A flat aluminium disc closes the near end of a hollow stainless axle in each joint of a powered leg. Four screws hold the disc, but they have clearance and don't centre it. This small part does.

- Axle: 13.5 mm bore, open end 0.5 mm short of the disc's inner face.
- Disc: 4 mm thick, with a 9 mm bore through its middle. Its outer face is visible and must stay smooth to the touch.
- A sensor sits deeper in the axle, so the disc comes off for service and the part should stay with it.
- No load except when the disc is put on.
- Three per orthosis.

The part needs two diameters on one axis, so I turn both in one chucking. Free-cutting brass suits such a small piece, and slides into a stainless bore without seizing.

The smaller end is 9.03 mm, a 0.03 mm press in the disc, so it comes away with the disc at service. It is 3.7 mm long and ends 0.3 mm below the disc's outer face, where nothing can catch. The shoulder stops it against the inner face.

The larger end is 13.46 mm and 4 mm long. After the half-millimetre gap, 3.5 mm of it enter the axle, with 0.02 mm of play a side. That is enough to centre the disc, and still lets it go in by hand. A 0.5 mm chamfer finds the bore.

The part in FreeCAD (millimetres):

```python
"""Disc spigot. Z runs outward along the axle from the middle of the joint; the disc's inner face is at Z = 27 (BEARING_OUT)."""

import FreeCAD as App
import Part
from FreeCAD import Vector

HEAD_W = 40  # between the two plates that swing about the axle; Z = 0 is midway
CRANK_T = 8
CRANK_OUT = HEAD_W / 2 + CRANK_T
BEARING_OUT = CRANK_OUT - 1
CAP_T = 3
SPIGOT_D = 9
POT_ROOM = 13.5


def spin(profile):
    """Revolves a profile of (radius, z) about Z."""
    points = [Vector(r, 0, z) for r, z in profile]
    face = Part.Face(Part.makePolygon(points + points[:1]))
    return face.revolve(Vector(0, 0, 0), Vector(0, 0, 1), 360)


CAP_OUT = CRANK_OUT + CAP_T
DISC_SPIGOT_PROFILE = [(0, BEARING_OUT - 4), (POT_ROOM / 2 - 0.52, BEARING_OUT - 4), (POT_ROOM / 2 - 0.02, BEARING_OUT - 3.5), (POT_ROOM / 2 - 0.02, BEARING_OUT), (SPIGOT_D / 2 + 0.015, BEARING_OUT),
                       (SPIGOT_D / 2 + 0.015, CAP_OUT - 0.8), (SPIGOT_D / 2 - 0.3, CAP_OUT - 0.3), (0, CAP_OUT - 0.3)]

result = spin(DISC_SPIGOT_PROFILE)
Part.show(result)
```
